Close the rear of an oven's outer casing. Insulation lies in front of this wall, and the fan motor and vent flaps behind it. Positions are (right, up) in mm from the fan's axis:

- fan shaft, 8 mm, at (0, 0)
- two live heater rods at 230 V, 6 mm, at (±13, -93)
- two temperature probes with M6 threads at (-114, ±15)
- two air sleeves, 50 x 84 mm inside with 10 mm corners, at (95, -62) and (95, 64); they end 3 mm in front of the wall
- flap seals, 4 mm wide with an opening of 51 x 85 mm, press on the rear face round both ports
- side-wall flanges from ±160 to ±179, with 4.1 mm holes at (±171.5, -105) and (±171.5, 103)
- cabinet floor at -161, roof at 159

Air at up to 400 °C leaves by the lower port while the oven cools. Loads are small. 1,000 a year.

The seals need a flat face and nothing here needs a bend, so the part is a plain laser-cut plate of 1.2 mm galvanised steel, 358 mm wide. The side walls' flanges stiffen its edges, and four 4 mm rivets hold it to them. It stops 0.5 mm above the cabinet floor, so that it can't stand on it before the rivet holes line up.

The ports repeat the sleeves' 50 x 84 mm, which leaves the seals an unbroken land. The shaft has an 11 mm hole, 1.5 mm clear all round. The heater rods have 12 mm holes, which leave 3 mm of air round live metal; 230 V mains needs at least 1.5 mm to an earthed plate, and 8 mm holes would leave only 1 mm. The rods also pass the oven's inner rear wall, whose designer is asked for 12 mm holes too. The rods' own mounts must keep them central, and their insulation must be proved by test. The probes get 8.75 mm holes for pressed-in M6 nuts, since 1.2 mm of sheet can't hold their threads.

Exhaust air may damage the zinc at the lower port; a heat test must show whether that edge lasts.

The model, in build123d:

```python
"""Casing back.

x runs forward, y to the right as seen from the front, and z up.
The fan's axis lies at y = 270, z = 185, and the wall's front face at x = 300.
"""

import math
from build123d import *

X = Vector(1, 0, 0)
Y = Vector(0, 1, 0)
Z = Vector(0, 0, 1)
SUB = Mode.SUBTRACT
CLINCH = {3: (4.2, 6.3, 1.5), 4: (5.4, 7.9, 2), 5: (6.4, 8.7, 2), 6: (8.75, 11.1, 4.1)}  # hole, body, height
RIVET_HOLE = 4.1


def polar(r, angle, centre=(0, 0)):
    return centre[0] + r * math.cos(math.radians(angle)), centre[1] + r * math.sin(math.radians(angle))


def at(point, axis=Z, x=None):
    return Plane(Vector(point), x_dir=x, z_dir=axis).location


SHEET = 1.2
FLOOR = 24
LIP = 18
OVEN_Y = (145, 395)
OVEN_Z = (60, 310)
FAN_Y, FAN_Z = sum(OVEN_Y) / 2, sum(OVEN_Z) / 2
CASING_X, CASING_Y, CASING_TOP = 300, (110, 430), 344
CASING_RIVET_Z = (80, 288)
CASING_RIVET_OUT = 11.5
CASING_RIVET_Y = (CASING_Y[0] - CASING_RIVET_OUT, CASING_Y[1] + CASING_RIVET_OUT)
AIR_Y, AIR_H, EXHAUST_Z, INTAKE_Z = (340, 390), 84, 123, 249
AIR_R = 10
HEATER_R = 94
HEATER_TAILS = [polar(HEATER_R, a, (FAN_Y, FAN_Z)) for a in (262, 278)]
PROBES = ((156, 170), (156, 200))


def on_x(x, points):
    return [(x, y, z) for y, z in points]


CASING_REAR_RIVETS = [(y, z) for y in CASING_RIVET_Y for z in CASING_RIVET_Z]


def block(x, y, z, mode=Mode.ADD):
    with Locations((min(x), min(y), min(z))):
        Box(*(abs(b - a) for a, b in (x, y, z)), align=Align.MIN, mode=mode)


def pegs(points, axis, d, length, mode=Mode.ADD):
    """Cylinders that start at the points."""
    with Locations(*[at(p, axis) for p in points]):
        Cylinder(d / 2, length, align=(Align.CENTER, Align.CENTER, Align.MIN), mode=mode)


def pierce(points, axis, d, reach=4):
    """Holes through a wall that lies within reach of the points."""
    pegs([Vector(p) - axis * reach for p in points], axis, d, 2 * reach, SUB)


def window(plane, centre, size, radius, reach=4):
    with BuildSketch(plane, mode=Mode.PRIVATE) as outline:
        with Locations(centre):
            RectangleRounded(*size, radius)
    extrude(outline.sketch, reach, both=True, mode=SUB)


def lip(root, out, up, t, r, leg, width, angle=90):
    """A bend and its flange. root: middle of the inner face's edge where the bend begins; the flange turns from out toward up."""
    plane = Plane(root, x_dir=out, z_dir=out.cross(up))
    bend = lambda radius, a: polar(radius, a - 90, (0, r))
    with BuildSketch(plane, mode=Mode.PRIVATE) as section:
        with BuildLine():
            for radius in (r, r + t):
                ThreePointArc(bend(radius, 0), bend(radius, angle / 2), bend(radius, angle))
            Polyline(bend(r, angle), polar(leg, angle, bend(r, angle)), polar(leg, angle, bend(r + t, angle)), bend(r + t, angle))
            Line(bend(r, 0), bend(r + t, 0))
        make_face()
    extrude(section.sketch, width / 2, both=True)


def sheet(x, y, z, *lips, r=None):
    """A panel of these outer sizes, thin along one axis. A lip is (side, where its tip lies[, (from, to)[, angle]])."""
    size, axes = [list(x), list(y), list(z)], (X, Y, Z)
    n = min(range(3), key=lambda k: size[k][1] - size[k][0])
    t = size[n][1] - size[n][0]
    r = r or t
    for side in {side for side, *_ in lips}:
        size["xyz".index(side[0])][side[1] == "+"] += (r + t) * (-1 if side[1] == "+" else 1)
    block(*size)
    for side, tip, *more in lips:
        k, plus, up = "xyz".index(side[0]), side[1] == "+", tip > size[n][1]
        span = more[0] if more else size[3 - k - n]
        root = axes[k] * size[k][plus] + axes[n] * size[n][up] + axes[3 - k - n] * (sum(span) / 2)
        lip(root, axes[k] * (1 if plus else -1), axes[n] * (1 if up else -1), t, r, abs(tip - size[n][up]) - r, span[1] - span[0], *more[1:])


AIR_PORT = (AIR_Y[1] - AIR_Y[0], AIR_H)
SHAFT_HOLE = 11
TAIL_HOLE = 12  # 3 mm of air round the heater's live rods


def air_port(x, z, reach, grow=0):
    window(Plane.YZ.offset(x), (sum(AIR_Y) / 2, z), [side + 2 * grow for side in AIR_PORT], AIR_R + grow, reach)


def oven_ways(x, reach, ports=(EXHAUST_Z, INTAKE_Z), eye=SHAFT_HOLE, grow=0):
    """What passes through the oven's rear wall: air, the fan's shaft, the heater's tails and two probes."""
    for z in ports:
        air_port(x, z, reach, grow)
    pierce(on_x(x, [(FAN_Y, FAN_Z)]), X, eye, reach)
    pierce(on_x(x, HEATER_TAILS), X, TAIL_HOLE, reach)
    pierce(on_x(x, PROBES), X, CLINCH[6][0], reach)


CASING_SPAN = (CASING_Y[0] - LIP - 1, CASING_Y[1] + LIP + 1)

with BuildPart() as part:
    sheet((CASING_X - SHEET, CASING_X), CASING_SPAN, (FLOOR + 0.5, CASING_TOP))
    oven_ways(CASING_X, 2)
    pierce(on_x(CASING_X, CASING_REAR_RIVETS), X, RIVET_HOLE)

result = part.part
```
